Two lithium cells keep a robot's position counters alive. They lie side by side on the inside of a small steel door, and this part holds them there.

- Each cell is Ø14.5 × 50.5 mm and weighs 19 g. Datum: the door's face, midway between the cells. Their axes lie 7.3 mm to each side.
- They rest on a foam pad that is 3 mm thick free and 2 mm when the cells are held down.
- The door has two M3 threads, 22.5 mm to each side of the datum, across the cells.
- Room: ±29 mm along the cells; across them, 30 mm to one side and 33 mm to the other.
- The robot may hang upside down and brakes hard. The cells must not slide out endways, and nothing may touch their poles.
- Cells are changed in service. 300 a year.

The cells need holding down, sideways and endways, which one folded strip can do. It is laser cut from 1 mm DC01 and zinc plated.

The main strip is a hat, 20 mm wide. Its inside height of 16.5 mm is the cell's 14.5 plus the squeezed pad's 2, so the foam supplies the grip. The inside half width of 14.8 mm leaves 0.25 mm beside each cell. Two feet reach 27.5 mm out and take the M3 screws in Ø3.4 holes.

A tab 6 mm wide folds down at each end, 0.4 mm beyond the cells. It stands on the middle line between them, so it meets only the rims of their end faces and stays more than 4 mm from each cell's axis, where the pole is. The tabs end 8 mm above the door.

The model, in CadQuery:

```python
"""Cell clamp."""

import cadquery as cq

FOAM_GAP = 2
CLEAR = {3: 3.4, 4: 4.5, 5: 5.5, 6: 6.6, 8: 9, 10: 11, 12: 14}
CELL_D = 14.5
CELL_L = 50.5
CELL_CLAMP_T = 1
CELL_CLAMP_W = 20
CELL_SCREWS = 45


def both_sides(half):
    return [*half, *[(-x, y) for x, y in half[::-1]]]


CELL_CLAMP_HALF, CELL_CLAMP_H, CELL_CLAMP_TOE = CELL_D + 0.3, CELL_D + FOAM_GAP, CELL_SCREWS / 2 + 5
CELL_TAB_AT, CELL_TAB_W, CELL_TAB_LOW = CELL_L / 2 + 0.4, 6, 8  # the tabs stand between the cells, before their wrapped rims and clear of the poles

t, w = CELL_CLAMP_T, CELL_CLAMP_HALF


def inner_bend(edge):
    c = edge.Center()
    return abs(c.y) < w + 2 * t and t / 2 < c.z < CELL_CLAMP_H + t / 2


def outer_bend(edge):
    c = edge.Center()
    return abs(c.y) < w + 2 * t and not t / 2 < c.z < CELL_CLAMP_H + t / 2


hat = (
    cq.Workplane("YZ")
    .polyline(both_sides([(w, CELL_CLAMP_H), (w, 0), (CELL_CLAMP_TOE, 0), (CELL_CLAMP_TOE, t), (w + t, t), (w + t, CELL_CLAMP_H + t)]))
    .close()
    .extrude(CELL_CLAMP_W / 2, both=True)
    .edges("|X").filter(inner_bend).fillet(t)
    .edges("|X").filter(outer_bend).fillet(2 * t)
)
tabs = (
    cq.Workplane("XZ")
    .polyline(both_sides([(CELL_TAB_AT, CELL_CLAMP_H), (CELL_TAB_AT, CELL_TAB_LOW), (CELL_TAB_AT + t, CELL_TAB_LOW), (CELL_TAB_AT + t, CELL_CLAMP_H + t)]))
    .close()
    .extrude(CELL_TAB_W / 2, both=True)
    .edges("|Y and >>Z[-2]").fillet(t)
    .edges("|Y and >Z").fillet(2 * t)
)
holes = (
    cq.Workplane("XY")
    .pushPoints([(0, -CELL_SCREWS / 2), (0, CELL_SCREWS / 2)])
    .circle(CLEAR[3] / 2)
    .extrude(t)
)

result = hat.union(tabs).cut(holes)
```
